Power transistors on a circuit board inside a 40 mm aluminium casing give off heat, at the very most 16 W, and this piece carries it from under the board to the casing wall, where injected glue will bond it. Taking the casing's axis and the middle of the transistor row as datum, the contact plane lies 5 mm below the axis and the row covers 50 x 22 mm; two M3 screws come down through the board 20 mm either side of the middle and reach 5.4 mm into the piece. Round each screw a 1 mm shim parts the board from the piece, and a soft thermal pad fills the gap. A plastic tray round it has an opening no smaller than 50.9 x 22.9 mm. Yearly need: 50,000.

One constant section does the whole job, so I extrude it in 6063, saw it to 50 mm, then drill and tap it.

The section is like an I. A flat plate, 22 mm wide and 3 mm thick, faces the board. A 6 mm web leads down, and a curved foot, 3 mm thick, follows the casing at a radius of 19.8 mm. That leaves 0.2 mm for glue over about 1,170 mm². Even if all 16 W went through the web, it would cost 16 × 0.0088 / (200 × 0.006 × 0.05) = 2.3 K, so a solid block would only add mass.

The web also gives the screws depth: M3 tapped 7 mm deep in holes drilled 9 mm, with 1.5 mm of metal either side of the thread. Fillets of 1.5 mm where the web meets plate and foot help the metal flow through the die.

CAD program (OpenSCAD, mm):

```openscad
// Heat sink. z is the casing's axis, with z = 0 at the middle of the transistor row; the board lies toward +y.

$fn = 96;

PLAY = 0.04;
CASING_BORE = 40;
FIT_D = CASING_BORE - PLAY;
BOARD_DROP = 4;
SINK_L = 50;
SINK_W = 22;
SINK_R = CASING_BORE / 2 - 0.2;
SINK_SCREWS = [-20, 20];
SINK_TAP_D = 2.5;
SINK_TAP_DEPTH = 9;
SINK_TAP = 3;
SINK_TAP_TAP_DEPTH = 7;
SHIM_T = 1;

eps = 0.01;
top = -BOARD_DROP - SHIM_T;
wall = 3;

// Opens at z = 0 and goes down along -z.
module tapped_hole(d, depth, tap, tap_depth) {
    translate([0, 0, -depth])
        cylinder(d = d, h = depth + eps);
    translate([0, 0, -tap_depth])
        cylinder(d = tap, h = tap_depth + eps);
}

// Rectangle centred on x, hanging down from y = 0.
module hanging(w, h) {
    translate([-w / 2, -h])
        square([w, h]);
}

module sink_outline() {
    intersection() {
        difference() {
            circle(SINK_R, $fn = 240);
            circle(SINK_R - wall, $fn = 240);
        }
        translate([0, top])
            hanging(SINK_W, FIT_D);
    }
    translate([0, top]) {
        hanging(SINK_W, wall);
        hanging(2 * wall, 13);
    }
}

module sink_profile() {
    // outer corners
    offset(r = 0.5) offset(delta = -0.5)
        // inner corners, at the stem
        offset(r = -1.5) offset(delta = 1.5)
            sink_outline();
}

module sink() {
    difference() {
        linear_extrude(height = SINK_L, center = true)
            sink_profile();
        for (z = SINK_SCREWS)
            translate([0, top, z])
                rotate([-90, 0, 0])
                    tapped_hole(SINK_TAP_D, SINK_TAP_DEPTH, SINK_TAP, SINK_TAP_TAP_DEPTH);
    }
}

sink();
```
